Please design the lower shelf of a folding camera cart, 500 a year. It carries 980 N spread over it, plus about 135 N from each of four posts. Datum: centre of the underside, x lengthwise.

- Post brackets above and caster receivers below sit at (347, ±232) and (−347, ±187). They share M5 screws at offsets (±11, 0); the receivers have two more at (0, −26) and (0, 28). Offsets turn 180° at the −x end.
- The brackets also screw to the ends at x = ±392.5, M5, z = 16 and 57. Their tops are at z = 96.
- Packed, a 790 × 550 lid, 73 deep, sits on the rim. Its sockets reach 43 in from its outer face, above the brackets.
- Accessory plates on both long sides: x = ±210, z = 38, bosses 99.4 × 27.4, M5 screws 120 apart.
- Carrying handle on the +x end: M6, y = ±81, z = 17. Its feet are 24 wide and reach out to y = ±115.

Cables and straps pass through the sides. It is used outdoors, and the shop has no press tools.

The load has to reach four corners 694 mm apart, and a flat sheet would sag badly. I fold floor and walls from one piece of 2.5 mm 5052-H32, so that the walls are the beams. Each long wall takes 490 × 694 / 8 = 42.5 N·m. At the strap slot, the weakest section, that is about 36 MPa against a yield of 193.

The walls are 73 mm high, to match the lid. That leaves 146 − 43 − 96 = 7 mm between brackets and sockets in the shut case.

Laser and press brake need no special tooling. Bends have a 2.5 mm inside radius, and the corners are relieved. Tabs on the long walls wrap round the ends with a 0.2 mm gap, which two M5 screws a corner draw shut; welding would distort the walls. Round holes pass cables, and a waisted slot in each long wall takes straps. Each end has a rounded port and four spare 6.6 mm holes; at the +x end the handle's feet cover the lower two, so only the upper two can be used there. Powder coat protects it outdoors.

The part in FreeCAD (millimetres):

```python
"""Bottom tray."""

import math

import FreeCAD as App
import Part
from FreeCAD import Vector

LENGTH = 790
WIDTH = 550
WALL = 73
DECK = 175
T, BEND_R = 2.5, 2.5  # sheet thickness and inside bend radius
EDGE = T + BEND_R
END = LENGTH / 2
SIDE = WIDTH / 2
TAB, TAB_GAP, RELIEF = 28, 0.2, 10  # corner tabs wrap round the end walls; their screws draw the bending gap shut
TAB_X, TAB_Y, TAB_Z = END + TAB_GAP, SIDE - 15, (19, 52)
CABLE_D, CABLE_X, CABLE_Z = 32, 315, 48
STRAP_L, STRAP_W, STRAP_HEAD, STRAP_NECK = 132, 14, (54, 16.5), 43
PORT, PORT_Z, SPARE_Y, SPARE_Z = (46, 42, 8), 36, 108, (17, 36)
M5, M6 = 5.5, 6.6  # clearance holes
PLATE_X, PLATE_Z, PLATE_SCREWS, WINDOW = 210, 38, 120, (100, 28)
GRIP_SCREWS = 162
LOWER_GRIP_Z = 17
POST_X = 347
RIGHT_Y = 232
LEFT_Y = 187
PIVOT_Z = 212
WALL_SCREWS = (20, -21)
BLOCK_SCREWS, FLOOR_SCREW, STOP_SCREW = [(-11, 0), (11, 0)], (0, -26), (0, 28)
CORNERS = [(POST_X, -RIGHT_Y, 1), (POST_X, RIGHT_Y, 1), (-POST_X, LEFT_Y, -1), (-POST_X, -LEFT_Y, -1)]

X, Y, Z = Vector(1, 0, 0), Vector(0, 1, 0), Vector(0, 0, 1)


def mirrored(half):
    """An outline that is symmetric about its y axis, from its right half."""
    return half + [(-x, y) for x, y in reversed(half)]


def sheet(points, direction):
    """A flat piece of sheet, from its corners."""
    return Part.Face(Part.makePolygon(points + [points[0]])).extrude(direction * T)


def profile(curves, direction):
    """A closed chain of lines and arcs, extruded."""
    return Part.Face(Part.Wire([c.toShape() for c in curves])).extrude(direction)


def edges_along(shape, axis):
    return [e for e in shape.Edges if abs(e.tangentAt(e.FirstParameter).dot(axis)) > 0.99]


def bend(centre, start, end, length):
    """A right-angle bend about centre, from one direction to the other."""
    normal = start.cross(end)
    base = centre - normal * (length / 2)
    k = math.sqrt(0.5)

    def at(a, b):
        return base + start * a + end * b

    return profile(
        [
            Part.LineSegment(at(BEND_R, 0), at(EDGE, 0)),
            Part.Arc(at(EDGE, 0), at(k * EDGE, k * EDGE), at(0, EDGE)),
            Part.LineSegment(at(0, EDGE), at(0, BEND_R)),
            Part.Arc(at(0, BEND_R), at(k * BEND_R, k * BEND_R), at(BEND_R, 0)),
        ],
        normal * length,
    )


def strap_slot():
    x, y = STRAP_HEAD

    def at(a, b):
        return Vector(a, T - SIDE, CABLE_Z + b)

    slot = profile(
        [
            Part.LineSegment(at(-STRAP_NECK, STRAP_W / 2), at(STRAP_NECK, STRAP_W / 2)),
            Part.LineSegment(at(STRAP_NECK, STRAP_W / 2), at(x, y)),
            Part.Arc(at(x, y), at(STRAP_L / 2, 0), at(x, -y)),
            Part.LineSegment(at(x, -y), at(STRAP_NECK, -STRAP_W / 2)),
            Part.LineSegment(at(STRAP_NECK, -STRAP_W / 2), at(-STRAP_NECK, -STRAP_W / 2)),
            Part.LineSegment(at(-STRAP_NECK, -STRAP_W / 2), at(-x, -y)),
            Part.Arc(at(-x, -y), at(-STRAP_L / 2, 0), at(-x, y)),
            Part.LineSegment(at(-x, y), at(-STRAP_NECK, STRAP_W / 2)),
        ],
        Y * -T,
    )
    return slot.makeFillet(2, edges_along(slot, Y))


def window(centre_x):
    length, height = WINDOW
    r = height / 2
    a = length / 2 - r

    def at(x, z):
        return Vector(centre_x + x, T - SIDE, PLATE_Z + z)

    return profile(
        [
            Part.LineSegment(at(-a, r), at(a, r)),
            Part.Arc(at(a, r), at(a + r, 0), at(a, -r)),
            Part.LineSegment(at(a, -r), at(-a, -r)),
            Part.Arc(at(-a, -r), at(-a - r, 0), at(-a, r)),
        ],
        Y * -T,
    )


def fixed_wall():
    """The front wall, with its cut-outs and the two tabs that wrap round the end walls."""
    half = TAB_X - BEND_R - RELIEF + EDGE
    reach, mid = TAB_X - BEND_R, (RELIEF + WALL) / 2
    screws = [(s * PLATE_X + d * PLATE_SCREWS / 2, PLATE_Z) for s in (1, -1) for d in (1, -1)]
    outline = mirrored([(half, EDGE), (reach, RELIEF), (reach, WALL)])
    wall = sheet([Vector(x, T - SIDE, z) for x, z in outline], -Y)
    cuts = [strap_slot(), window(-PLATE_X), window(PLATE_X)]
    cuts += [Part.makeCylinder(CABLE_D / 2, T, Vector(x, T - SIDE, CABLE_Z), -Y) for x in (-CABLE_X, CABLE_X)]
    cuts += [Part.makeCylinder(M5 / 2, T, Vector(x, T - SIDE, z), -Y) for x, z in screws]
    pieces = [wall.cut(cuts)]
    for s in (1, -1):
        left = min(s * TAB_X, s * (TAB_X + T))
        tab = Part.makeBox(T, TAB - EDGE, WALL - RELIEF, Vector(left, EDGE - SIDE, RELIEF))
        free = [e for e in edges_along(tab, X) if e.CenterOfMass.y > TAB - SIDE - 0.01]
        tab = tab.makeFillet(2, free)
        tab = tab.cut([Part.makeCylinder(M5 / 2, T, Vector(left, -TAB_Y, z), X) for z in TAB_Z])
        pieces += [bend(Vector(s * reach, EDGE - SIDE, mid), -Y, X * s, WALL - RELIEF), tab]
    pieces.append(bend(Vector(0, EDGE - SIDE, EDGE), -Z, -Y, 2 * half))
    return pieces[0].fuse(pieces[1:])


def end_wall(holes):
    """The right end wall; holes are (y, z, diameter)."""
    back, root = SIDE - EDGE, SIDE - RELIEF
    width, height, radius = PORT
    port = Part.makeBox(T, width, height, Vector(END - T, -width / 2, PORT_Z - height / 2))
    port = port.makeFillet(radius, edges_along(port, X))
    outline = mirrored([(root, EDGE), (back, RELIEF), (back, WALL)])
    wall = sheet([Vector(END - T, y, z) for y, z in outline], X)
    wall = wall.cut([port] + [Part.makeCylinder(d / 2, T, Vector(END - T, y, z), X) for y, z, d in holes])
    return wall.fuse(bend(Vector(END - EDGE, 0, EDGE), -Z, X, 2 * root))


FLOOR_CORNER = [(END - EDGE, SIDE - RELIEF), (TAB_X - BEND_R - RELIEF + EDGE, SIDE - EDGE)]

floor_screws = [
    (x + s * dx, y + s * dy) for x, y, s in CORNERS for dx, dy in [*BLOCK_SCREWS, FLOOR_SCREW, STOP_SCREW]
]
floor_outline = mirrored([(x, -y) for x, y in reversed(FLOOR_CORNER)] + FLOOR_CORNER)
tray = sheet([Vector(x, y, 0) for x, y in floor_outline], Z)
tray = tray.cut([Part.makeCylinder(M5 / 2, T, Vector(x, y, 0)) for x, y in floor_screws])

walls = []
for turn, post_y in ((0, RIGHT_Y), (180, LEFT_Y)):
    holes = [(TAB_Y, z, M5) for z in TAB_Z] + [(post_y, PIVOT_Z - DECK + z, M5) for z in WALL_SCREWS]
    holes += [(SPARE_Y, z, M6) for z in SPARE_Z] + ([] if turn else [(GRIP_SCREWS / 2, LOWER_GRIP_Z, M6)])
    for wall in (end_wall([(s * y, z, d) for y, z, d in holes for s in (1, -1)]), fixed_wall()):
        wall.rotate(Vector(0, 0, 0), Z, turn)
        walls.append(wall)

result = tray.fuse(walls).removeSplitter()
Part.show(result)
```
